At each toe of a split spring foot, soft urethane joins an upper and a lower metal leaf. We want a cover that binds the two so the glue line can't peel at the tip. Datum: middle of the toe's thickness where the cover ends, on the foot's centre plane. From there the toe runs 48 mm forward, rising 3.5°. It is 8.6 mm thick at the datum and each face closes by 1.5° toward the tip. Its inner side is straight, 3 mm off centre; its outer side is 32 mm off for the first 21 mm, then runs straight to 10.5 mm at the tip; corner radii 55 and 12 mm. The second toe mirrors it; one part should fit both. The floor is 5.4 mm below the datum; the foot shell leaves 37 mm each side. Up to 1,030 N may press from below. Rain, grit, -10 to 45 °C. 300 a year.

Only 1.1 mm lies between toe and floor at the open end, and that sets the skin: 0.9 mm over 0.15 mm of glue. The pressure from below goes straight through that skin into the leaf, so it works in compression. The sides, which tie the upper and lower skins together, have more room and get 1.5 mm.

PA12 is tough in frost and takes grit. Sintered from powder, the closed sleeve needs no mould or core, and the loose powder leaves by the open end.

The section is the same above and below its middle plane, so turned over it fits the other toe. With 0.4 mm of extra room at the tip, the cap can always be pushed home to its line. Outer edges are rounded by 1.8 mm, and the open end is chamfered by 0.5 mm so that it runs out toward the leaves without a full step.

CAD program (FreeCAD, mm):

```python
"""Toe cap. Binds keel and sole at one toe; turned over, it fits the other."""

import math
import FreeCAD as App
import Part
from FreeCAD import Vector

TOE_X = -168
SEAM_X = -120
TOE_TAPER = 1.5
TOE_T = 4.3
FOOT_W = 64
TOE_PLAN = [(TOE_X, 10.5, 12), (-141, FOOT_W / 2, 55)]
TOE_GAP = 6
CAP_SKIN, CAP_SIDE, CAP_GLUE, CAP_TIP_ROOM, CAP_EDGE, CAP_SEAM = 0.9, 1.5, 0.15, 0.4, 1.8, 0.5


def tan(degrees):
    return math.tan(math.radians(degrees))


def outline(corners):
    """A flat face through corners (x, y) or (x, y, radius)."""
    points = [Vector(c[0], c[1], 0) for c in corners]
    bends = []  # the points where the outline enters, rounds and leaves each corner
    for i, corner in enumerate(corners):
        p = points[i]
        if len(corner) < 3:
            bends.append([p])
            continue
        radius = corner[2]
        back = (points[i - 1] - p).normalize()
        ahead = (points[(i + 1) % len(points)] - p).normalize()
        half = back.getAngle(ahead) / 2
        reach = radius / math.tan(half)
        middle = p + (back + ahead).normalize() * (radius / math.sin(half) - radius)
        bends.append([p + back * reach, middle, p + ahead * reach])
    edges = []
    for i, bend in enumerate(bends):
        edges.append(Part.makeLine(bends[i - 1][-1], bend[0]))
        if len(bend) == 3:
            edges.append(Part.Arc(*bend).toShape())
    return Part.Face(Part.Wire(edges))


def toe_block(grow, skin):
    """One toe, from the seam forward, grown by `grow` round its edge and `skin` on its faces."""
    length = SEAM_X - TOE_X + CAP_TIP_ROOM
    low = TOE_GAP / 2
    plan = [(-length, low), *[(x - SEAM_X - CAP_TIP_ROOM, y, r) for x, y, r in TOE_PLAN], (10, FOOT_W / 2), (10, low)]
    face = outline(plan).makeOffset2D(grow)
    toe = face.translated(Vector(0, 0, -2 * TOE_T)).extrude(Vector(0, 0, 4 * TOE_T))

    thick = TOE_T + skin
    thin = thick - 2 * length * tan(TOE_TAPER)
    side = Part.makePolygon([
        Vector(-2 * length, -FOOT_W, thin),
        Vector(0, -FOOT_W, thick),
        Vector(0, -FOOT_W, -thick),
        Vector(-2 * length, -FOOT_W, -thin),
        Vector(-2 * length, -FOOT_W, thin),
    ])
    wedge = Part.Face(side).extrude(Vector(0, 2 * FOOT_W, 0))
    return toe.common(wedge).removeSplitter().Solids[0]


cap = toe_block(CAP_GLUE + CAP_SIDE, CAP_GLUE + CAP_SKIN)
faces = sorted(cap.Faces, key=lambda f: f.CenterOfMass.z)
rims = [e for face in (faces[0], faces[-1]) for e in face.Edges if e.CenterOfMass.x < -1]
cap = cap.makeFillet(CAP_EDGE, rims)
seam = max(cap.Faces, key=lambda f: f.CenterOfMass.x)
cap = cap.makeChamfer(CAP_SEAM, seam.Edges)  # it feathers out toward the leaves
cap = cap.cut(toe_block(CAP_GLUE, CAP_GLUE))

result = cap
Part.show(result)
```
